Two bars hold a drone's camera rail, each on two soft mounts 130 mm apart. Take the middle of the bar's underside as zero. The mounts' shoulders are 17 mm up; above them a 13 mm stem passes through 2.5 mm of bar to a 15 mm head. A 1.5 mm metal plate enters from below, 7.5 mm outboard of centre, with an arched tab up to 19.5 mm high. A 6 mm pin, lengthwise to the drone at height 12, turns a quarter to lock it; a 7 mm washer and a nut hold it outboard, 21.5 mm from the inboard face. On the inboard face the pin's lever needs two 3 mm grooved stop pins, ridged to 3.2 mm, 8 mm to either side at height 17, and a 4 mm ball on a 10.5 mm long spring at height 4.5. A 10 x 4 x 4 mm rubber pad presses on the plate 39.5 mm to one side. Screws with 5.7 mm heads, 17 mm either side and 1 mm outboard, go up into the ceiling through the bar, and their key follows from below. The ceiling is at 29 mm, and the supports below the ends stand 96 mm apart. Load: 34 N; 300 a year.

Metal slides and turns in this bar every time the camera comes off, so I choose acetal, which needs no grease. It is slippery and creeps, so a plain pressed pin would work loose; the stop pins are grooved, and their ridges bite into the 2.95 mm holes. At 300 a year it is milled from block.

The body is 92 mm long, to pass between the supports, and 24 mm high, leaving 5 mm under the ceiling for the mounts' stroke. Ears 7 mm thick reach out over the mounts, pocketed to a 2.5 mm floor for their heads.

A slitting saw 63 mm across cuts the 1.7 mm slot, 20 mm deep; its arched bottom suits the tab. A V mouth 5.3 mm wide guides the plate in by feel. The pin's bore is 6.1 mm, in a block left 20 mm high in the middle. Deep pockets beside it save weight, and 6 mm holes in their floors let the screws and their key through. The pad sits in a 2.6 mm deep pocket, so it stands proud and presses on the plate.

The part in build123d (millimetres):

```python
"""Crossbar. Sprung bar with an ear at each end, a slot for the hanger's tab, and the latch's bore. Its outer face is +x."""

import math
from build123d import *

LEAD_IN = 0.5
SPOOL_AT = (91.0, 17.0)
CUSHION_AT = (90.0, 65.0)
CUSHION_STEM = 13.0
BAR_W, BAR_L, BAR_H, BAR_EAR_Y, BAR_EAR_T, BAR_CORNER = 23.0, 92.0, 24.0, 79.0, 7.0, 4.0
BAR_NOTCHES, BAR_NOTCH_DEPTH, BAR_NOTCH_R = ((0.0, 20.0), (-23.0, 16.0), (23.0, 16.0)), 1.0, 2.0  # middle and width, in the outer lower edge
BAR_SLOT_X, BAR_SLOT_W, BAR_SLOT_DEPTH, BAR_SAW_D, BAR_SAW_RUN = 7.5, 1.7, 20.0, 63.0, 8.0  # a sawn slot with closed ends
BAR_MOUTH_W, BAR_MOUTH_L, BAR_MOUTH_ANGLE = 5.3, 62.0, 60.0  # its V lead-in
BAR_EAR_FLOOR, BAR_POCKET_R, BAR_KEY_WAY_D = 2.5, 3.5, 6.0  # the screws above and their key pass through the pockets' floors
BAR_POCKETS = (((-2.75, 27.75), (14.5, 33.5), 22.5), ((0.0, 36.5), (20.0, 16.0), 14.0),
               ((0.0, 60.5), (20.0, 28.0), BAR_EAR_T - BAR_EAR_FLOOR), ((-2.75, 7.5), (14.5, 22.0), 4.0))  # place, size, depth
PAD_Y = 39.5
PAD = (10.0, 4.0)
PAD_POCKET_DEPTH = 2.6
LATCH_Z, LATCH_NOTCH_W, LATCH_NOTCH_DEPTH = 12.0, 8.0, 1.5
PIN_D = 6.0
PIN_PLAY = 0.1
LEVER_W = 7.0
LEVER_T = 3.0
DETENT_AT = 7.5
BALL_BORE = 4.1
BALL_BORE_DEPTH = 13.5
STOP_D, STOP_HOLE_D, STOP_L, STOP_AT = 3.0, 2.95, 10.0, 8.0
BASE = (Align.CENTER, Align.CENTER, Align.MIN)
SIDES = (1, -1)
STOP_PLACES = [(x, (LEVER_W + STOP_D) / 2) for x in (-STOP_AT, STOP_AT)]  # from the latch's axis: open and shut
DETENT_PLACE = (0.0, -DETENT_AT)
BAR_MOUTH_DEPTH = BAR_MOUTH_W / 2 / math.tan(math.radians(BAR_MOUTH_ANGLE / 2))

with BuildPart() as mouth:
    with BuildSketch(Plane.XZ):
        Polygon((-BAR_MOUTH_W / 2, 0), (BAR_MOUTH_W / 2, 0), (0, BAR_MOUTH_DEPTH), align=None)
    extrude(amount=BAR_MOUTH_L / 2, both=True)
    with GridLocations(0, BAR_MOUTH_L, 1, 2):
        Cone(BAR_MOUTH_W / 2, 0, BAR_MOUTH_DEPTH, align=BASE)
with BuildPart() as bar:
    with BuildSketch(Plane.XY.offset(BAR_H)):
        RectangleRounded(BAR_W, 2 * BAR_EAR_Y, BAR_CORNER)
        with GridLocations(0, 2 * CUSHION_AT[1], 1, 2):
            Circle(CUSHION_STEM / 2, mode=Mode.SUBTRACT)
    extrude(amount=-BAR_EAR_T)
    Box(BAR_W, BAR_L, BAR_H - BAR_EAR_T, align=BASE)
    for (x, y), size, depth in BAR_POCKETS:
        with BuildSketch(Plane.XY.offset(BAR_H)):
            with Locations(*[(x, s * y) for s in SIDES]):
                RectangleRounded(*size, BAR_POCKET_R)
        extrude(amount=-depth, mode=Mode.SUBTRACT)
    with Locations(*[(SPOOL_AT[0] - CUSHION_AT[0], s * SPOOL_AT[1]) for s in SIDES]):
        Hole(BAR_KEY_WAY_D / 2)
    with BuildSketch(Plane.YZ.offset(BAR_SLOT_X)):
        with Locations((0, BAR_SLOT_DEPTH - BAR_SAW_D / 2)):
            SlotCenterToCenter(BAR_SAW_RUN, BAR_SAW_D)
    extrude(amount=BAR_SLOT_W / 2, both=True, mode=Mode.SUBTRACT)
    with Locations((BAR_SLOT_X, 0)):
        add(mouth.part, mode=Mode.SUBTRACT)
    with BuildSketch():
        for middle, width in BAR_NOTCHES:
            with Locations((BAR_W / 2, middle)):
                RectangleRounded(BAR_W - 2 * BAR_SLOT_X, width, BAR_NOTCH_R)
    extrude(amount=BAR_NOTCH_DEPTH, mode=Mode.SUBTRACT)
    with BuildSketch():
        with Locations((BAR_SLOT_X, PAD_Y)):
            SlotOverall(*PAD, rotation=90)
    extrude(amount=PAD_POCKET_DEPTH, mode=Mode.SUBTRACT)
    with BuildSketch(Plane.YZ.offset(BAR_W / 2)):
        with Locations((0, BAR_H)):
            SlotCenterToCenter(2 * (BAR_H - LATCH_Z), LATCH_NOTCH_W, rotation=90)
    extrude(amount=-LATCH_NOTCH_DEPTH, mode=Mode.SUBTRACT)
    with Locations(Plane((-BAR_W / 2, 0, LATCH_Z), x_dir=(0, -1, 0), z_dir=(-1, 0, 0))):
        CounterSinkHole((PIN_D + PIN_PLAY) / 2, (PIN_D + PIN_PLAY) / 2 + LEAD_IN, counter_sink_angle=90)
        with Locations(*STOP_PLACES):
            Hole(STOP_HOLE_D / 2, STOP_L - LEVER_T)
        with Locations(DETENT_PLACE):
            Hole(BALL_BORE / 2, BALL_BORE_DEPTH)

result = bar.part
```
